The touch screen of a robot stands on two steel tubes, 20 mm across with a 2 mm wall. Pushed by a user, the bare tube bends too far toward the lamps. Add a stiffener behind each tube.

- Datum: the top of the tube's steel foot plate, and the tube's rear line, which rises straight.
- The foot plate reaches 44 mm behind that line.
- A plastic skin encloses the leg. Its inside is 44 mm behind the line at the foot, about 33 mm at 230 mm height, and 12 mm at 465 mm. Above that the tube must stay free.
- The push is 100 N forward on each leg, 647 mm up. The leg alone may bend 3 mm.
- The foot plate's screw heads start 16 mm to each side of the tube's middle plane.
- Two per robot; 400 a year.

Bare, the tube bends 100 × 647³ / (3 × 210,000 × 4,637) = 9.3 mm. The moment grows toward the foot, and so does the room inside the skin, so a tapered web suits both.

It is a flat piece of 5 mm S355, 465 mm high, 36 mm wide at the foot and 7 mm at the top. Its straight edge is welded along the tube and its lower edge to the foot plate, so it must be a steel that welds to them.

At the foot, tube and web together are about 17 times as stiff as the tube. The leg then bends about 1.3 mm, with at most about 28 MPa along the web's rear edge.

The taper leaves 8 mm to the skin at the foot and 5 mm at the top. A laser cuts the outline in one pass, with no holes or bends.

The model, in CadQuery:

```python
"""Leg web. Drawn flat: x forward from the tube's rear line, y up from the top of the foot plate."""

import cadquery as cq

DECK_Z = 322
DECK_T = 8
DECK_TOP = DECK_Z + DECK_T
CORE_FOOT = (84, 56, 5)
WEB_T = 5
WEB_FOOT = 36
WEB_TIP = 7
WEB_TOP = 800
CORE_Z = DECK_TOP + CORE_FOOT[2]

result = (
    cq.Workplane("XY")
    .polyline([(0, 0), (0, WEB_TOP - CORE_Z), (-WEB_TIP, WEB_TOP - CORE_Z), (-WEB_FOOT, 0)])
    .close()
    .extrude(WEB_T)
)
```
